This is the floor of a delivery robot's food cabinet, and all of the cabinet stands on it. 200 a year; spills are possible.

Datum: plate centre, doors toward −y, mm.

- Below: four 20 mm posts, M8 from above, (±160,±100).
- Above: four uprights, M5 from below, (±248.8,±238), up to 270 N each with the dishes at one edge in a hard stop.
- A flat-bottomed drip tray, 436×528, slides over the top with 100 N of dishes.
- Door hinge bushes: 12 mm seats, (±232,−268).
- Cover brackets underneath: M4 from above, (±130,±250).
- Camera bracket underneath: M4 from below, (±15,−227).
- A hand must reach three plugs below, at x 30, 65 and 100, y −20.
- Two cables, 7 and 5 mm, rise at x 248.8, y 150 and 182.
- Room: x ±257 for y within ±260; beyond that x ±244, from y −276 to 273.

The uprights stand well outside the posts, so the plate works in bending. I laser cut it from 6 mm 5052-H32, which resists spills bare and is thick enough for M4 threads.

Across the posts at y 100, two uprights give 2 × 270 × 138 = 75 N m. Less two windows and the countersinks, about 258 mm of width remains, and the stress is about 48 MPa against a yield near 190.

Six windows of 110 mm at 130 mm pitch leave 20 mm webs. The one at (65, 0) lets a hand through to the plugs; together they save 1.1 kg.

The body is 513.6 × 516 mm. Tongues 484 mm wide reach beyond it, as the hinge seats need metal to y −275.5. A notch at the right edge passes the two cables. Screws from above are countersunk, so the drip tray slides over them.

Left as the laser cuts them, the edges are sharp, and could cut the hand that reaches through the window or chafe the cables in the notch. So the outline, with its notch, and all six windows are broken by 0.5 mm, above and below. The round holes are only deburred: screws and bushes fill them, and the bushes' flanges need the metal round their seats.

The model, in CadQuery:

```python
"""Floor plate."""

import cadquery as cq

CAB_W = 520
CAB_D = 552
BEVEL_D = 16
SKIN_T, SEAM = 3, 0.2
FACE_Y, SKIN_Y = CAB_D / 2, CAB_D / 2 - BEVEL_D
FLOOR_T = 6
FLOOR_WINDOW, FLOOR_WINDOW_R, FLOOR_PITCH = 110, 15, 130
EDGE_BREAK = 0.5  # for the hand in the window and the cables in the notch
UPRIGHT_W = 16
UPRIGHT_Y = 238
PLATE_X, PLATE_Y, TONGUE_X = CAB_W / 2 - SKIN_T - SEAM, SKIN_Y - 2, 242
UPRIGHT_X = PLATE_X - UPRIGHT_W / 2
WEB_Y = FACE_Y - SKIN_T
FASCIA_X = 130
FASCIA_SCREW_Y = 250
CAMERA_TILT = 30
CAMERA_SCREW_X = 15
LOWER_CAMERA = {"y": -259, "lean": -CAMERA_TILT, "rise": 26, "foot": 40, "screw": 32}  # the camera hangs under the floor
PIVOT_X, PIVOT_Y = 232, -268
PIVOT_SEAT = 12
POST_X = 160
POST_Y = 100
WALL_RUNS = (150, 182)
WALL_NOTCH = 13
CLEAR = {3: 3.4, 4: 4.5, 5: 5.5, 6: 6.6, 8: 9}  # ISO 273 clearance holes
SUNK = 2.24  # ISO 10642 head, in screw diameters


def four(x, y, about=(0, 0)):
    return [(about[0] + i * x, about[1] + j * y) for j in (-1, 1) for i in (1, -1)]


def camera_screws(mount):
    return [(s * CAMERA_SCREW_X, mount["y"] + mount["screw"]) for s in (1, -1)]


POSTS = four(POST_X, POST_Y)
UPRIGHTS, FASCIA_HOLES = four(UPRIGHT_X, UPRIGHT_Y), four(FASCIA_X, FASCIA_SCREW_Y)
PIVOTS = [(PIVOT_X, PIVOT_Y), (-PIVOT_X, PIVOT_Y)]


def slab(width, depth, radius, centre=(0, 0)):
    """A block of the floor's thickness with rounded corners."""
    return (
        cq.Workplane("XY")
        .center(*centre)
        .rect(width, depth)
        .extrude(-FLOOR_T)
        .edges("|Z")
        .fillet(radius)
    )


# Tongues reach beyond the body at front and back, and a notch at the right edge passes the cables
tongues = slab(2 * TONGUE_X, WEB_Y + FACE_Y - 0.5, 2, (0, (WEB_Y - FACE_Y + 0.5) / 2))
notch = slab(2 * WALL_NOTCH + 4, 56, 4, (PLATE_X, sum(WALL_RUNS) / 2))
windows = (
    cq.Workplane("XY")
    .rarray(FLOOR_PITCH, FLOOR_PITCH, 2, 3)
    .rect(FLOOR_WINDOW, FLOOR_WINDOW)
    .extrude(-FLOOR_T)
    .edges("|Z")
    .fillet(FLOOR_WINDOW_R)
)

plate = (
    slab(2 * PLATE_X, 2 * PLATE_Y, 2)
    .union(tongues)
    .cut(notch)
    .cut(windows)
    .faces("|Z")
    .edges()
    .chamfer(EDGE_BREAK)  # outline and windows
)

# Round holes; each pattern is a diameter and its centres.
for d, centres in ((CLEAR[5], UPRIGHTS), (PIVOT_SEAT, PIVOTS), (4, camera_screws(LOWER_CAMERA))):
    plate = plate.pushPoints(centres).hole(d)
for d, centres in ((8, POSTS), (4, FASCIA_HOLES)):
    plate = plate.pushPoints(centres).cskHole(CLEAR[d], d * SUNK, 90)

result = plate
```
